This is the post above the rear centre cup of a robot gripper, one per tool, 40 a year. Take the floor of the cup's socket as datum.

The socket's bore is 18.5 mm and 14 mm deep, and is filled with retaining compound. A 4 mm spring pin crosses it 8 mm up, in the direction in which the cup hangs off to the side. Higher up, a clamp with a 19.15 mm bore grips the post from 91 to 117 mm. For other glasses the cup must go 30 mm lower and 70 mm higher with the clamp still gripping its full length. As first set, the post must end below 177 mm, because the robot's wrist is above.

The cup pulls with up to 380 N, 48 mm off the post's axis.

Length comes first. Lowering the cup by 30 mm needs tube up to 147 mm, so I cut it at 150 mm, which stays 27 mm under the limit. Raising the cup by 70 mm brings the socket close under the clamp but not against it.

Drawn 6061 tube of 19.05 mm with a 2.1 mm wall fits the clamp as it comes. Only the foot is turned, to 18.45 mm, which leaves 0.05 mm for the compound.

The cross hole is 4.2 mm for a 4 mm pin, because tube and socket are drilled in separate jigs and the holes never line up perfectly. The compound fills the rest.

The cup's moment is 380 N × 48 mm = 18 N m. Even if all of it reached the cross hole, where about 244 mm³ of section modulus is left, the stress would be 75 MPa, under a third of yield.

CAD program (FreeCAD, mm):

```python
"""Short upright."""

import FreeCAD as App
import Part
from FreeCAD import Vector

LEAD = 0.5  # lead-in chamfer
BOND = 0.05  # play on the diameter of a seat that retaining compound fills
PIN_ROOM = 0.2  # a tube's cross hole is so much wider than its spring pin, for what the two jigs stray
ROD_D = 19.05
UPRIGHT_WALL = 2.1
UPRIGHT_FIT = 18.5
SHORT_UPRIGHT_L = 150  # at the rear centre, under the robot's wrist
BOSS_TOP = 28
BOSS_FLOOR = 14
CROSS_PIN = 4
CROSS_PIN_Z = 22
Y = Vector(0, 1, 0)


def half_section(points):
    """The (radius, z) outline of a turned piece."""
    corners = [Vector(x, 0, z) for x, z in points]
    return Part.Face(Part.makePolygon(corners + corners[:1]))


def fitted_end(seat, length, d):
    """The end of a bar or tube, turned to diameter seat, from z = 0."""
    r = seat / 2
    return [(r - LEAD, 0), (r, 1), (r, length + LEAD), (d / 2, length + 3 * LEAD)]


length = SHORT_UPRIGHT_L

r, bore = ROD_D / 2, ROD_D / 2 - UPRIGHT_WALL
section = half_section([(bore, 0), *fitted_end(UPRIGHT_FIT - BOND, BOSS_TOP - BOSS_FLOOR, ROD_D), (r, length - LEAD), (r - LEAD, length), (bore, length)])
tube = section.revolve(Vector(0, 0, 0), Vector(0, 0, 1), 360)
cross_hole = Part.makeCylinder((CROSS_PIN + PIN_ROOM) / 2, 2 * ROD_D, Vector(0, -ROD_D, CROSS_PIN_Z - BOSS_FLOOR), Y)

result = tube.cut(cross_hole)
Part.show(result)
```
